Upper half of a clamp that holds a landing frame under a drone's hub. The tube mustn't be drilled, since it bends most right here.

Datum: the tube's axis.
- Tube: 22 mm outside, level.
- Above: the hub's 3 mm lower plate, its underside 20 mm over the axis. Straight above the axis it has a 6.6 mm hole, with an M6 thread in an arm's root block behind it.
- Below: a cap, 40 mm wide across the tube and 20 long, drawn up by two M5 screws from underneath, 15 mm each side of the axis. It must grip before the halves touch.
- The frame comes off for repair while this half stays on the hub.
- Load in a firm landing: 300 N upward, and 26 N m of twist about the tube's axis. In flight only the frame's own weight hangs here.
- Wet, outdoors. 800 a year.

The part has one section all along the tube, so I saw it in 20 mm lengths from a 6061 profile with the half-round seat already in it, then drill, tap and anodise it.

It is 40 mm wide and reaches 20 mm up, to bear flat on the plate. Friction must hold the twist: with 4.5 kN in each M5 screw it gives 2 x 0.15 x 9,000 x 0.011 = 30 N m, a thin margin to be tested. Its lower faces end 0.5 mm above the axis, so a gap stays and the M5 screws squeeze the tube.

One M6 screw holds it to the hub, through the roof of the tube's seat. The head sinks into an 11 mm counterbore, 17.2 mm above the axis, so it clears the tube by 0.2 mm, and 2.8 mm of metal stays under it. The tube then traps it.

The M5 threads are in this half. Two screws from below therefore open each clamp.

CAD program (CadQuery, mm):

```python
"""Frame clamp."""

import cadquery as cq

CLEAR = {3: 3.4, 4: 4.3, 5: 5.5, 6: 6.6}  # clearance holes
CAP_HEAD = {3: (5.5, 3, 2.5), 4: (7, 4, 3), 5: (8.5, 5, 4), 6: (10, 6, 5)}  # ISO 4762: diameter, height, key
LEG_D = 22
CLAMP_W = 40
CLAMP_L = 20
CLAMP_GAP = 1
CLAMP_SCREWS = [(0, -15), (0, 15)]
SADDLE_H = 9
CLAMP_TOP = LEG_D / 2 + SADDLE_H
CLAMP_SEAT, CLAMP_SINK_D = LEG_D / 2 + CAP_HEAD[6][1] + 0.2, CAP_HEAD[6][0] + 1  # for the head of the screw into the root block


def clamp_section(high):
    """One half of a clamp, above the tube's axis."""
    return (
        cq.Sketch()
        .push([(0, (high + CLAMP_GAP / 2) / 2)])
        .rect(CLAMP_W, high - CLAMP_GAP / 2)
        .reset()
        .circle(LEG_D / 2, mode="s")
    )


clamp = (
    cq.Workplane("YZ")
    .placeSketch(clamp_section(CLAMP_TOP))
    .extrude(CLAMP_L / 2, both=True)
    .copyWorkplane(cq.Workplane("YX"))
    .pushPoints([(0, 0)])
    .cboreHole(CLEAR[6], CLAMP_SINK_D, CLAMP_SEAT)
    .copyWorkplane(cq.Workplane("XY", origin=(0, 0, CLAMP_TOP)))
    .pushPoints(CLAMP_SCREWS)
    .hole(5)
)

result = clamp
```
